- Keeps a rocking lever from being pushed inward out of its ball socket, in the floor of a sprinkler's motor.
- The lever's arm comes out through the floor. Datum: the ball's centre, 4.5 mm inside the floor's outer face.
- Arm: about 4.9 mm round, with a 3.9 mm tip. Two flats, 4 mm apart, run from 4.5 to 7.3 mm outside the datum, with shoulders at their ends.
- Hole in the floor: 6.8 mm.
- The lever tilts 6.5° each way, about an axis square to the flats; this part goes with it and must not jam on the floor.
- Goes on over the arm's tip, without tools.
- Load: a 20 N thumb push on the arm. Water pressure pushes the other way.
- Wet and gritty; 200,000 a year.

A small split collar does it, in acetal, which springs open and slides well on the floor. Its opening has two flats 4.1 mm apart. Pushed over the tapered tip, it spreads at a 1.2 mm slit, rides up the arm and closes on the flats.

At 8.8 mm across it overlaps the 6.8 mm hole by 1 mm all round. A 20 N push bears on the two small shoulders of the arm, about 1.5 mm², which gives some 14 MPa.

A flat top would jam as soon as the lever tilted. So the top falls away at 8.5° on both sides of a ridge, 2° more than the tilt, and the collar rocks on that ridge with 0.2 mm of play. It is 2.55 mm thick at the ridge and fits the 2.8 mm groove.

It is a straight-pull moulding, gated opposite the slit.

The part in CadQuery (millimetres):

```python
"""Lever bushing."""

from math import radians, tan
import cadquery as cq

PIVOT_Z = 4.5
LEVER_TILT = 6.5
ARM_D = 5
GROOVE_END = 7.3
GROOVE_FLATS = 4

ridge, low = -PIVOT_Z - 0.2, 0.05 - GROOVE_END
base = cq.Workplane("XY", origin=(0, 0, low))

opening = (
    base.circle(ARM_D / 2 + 0.05)
    .extrude(3)
    .intersect(base.box(ARM_D + 1, GROOVE_FLATS + 0.1, 3, centered=(True, True, False)))
    .union(base.box(5, 1.2, 3, centered=(False, True, False)))
)

# the top falls away on both sides of a ridge along y
eaves = ridge - 5 * tan(radians(LEVER_TILT + 2))
roof = (
    cq.Workplane("XZ")
    .polyline([(-5, low), (5, low), (5, eaves), (0, ridge), (-5, eaves)])
    .close()
    .extrude(5, both=True)
)

bushing = base.circle(8.8 / 2).extrude(ridge - low).intersect(roof).cut(opening)

result = bushing
```
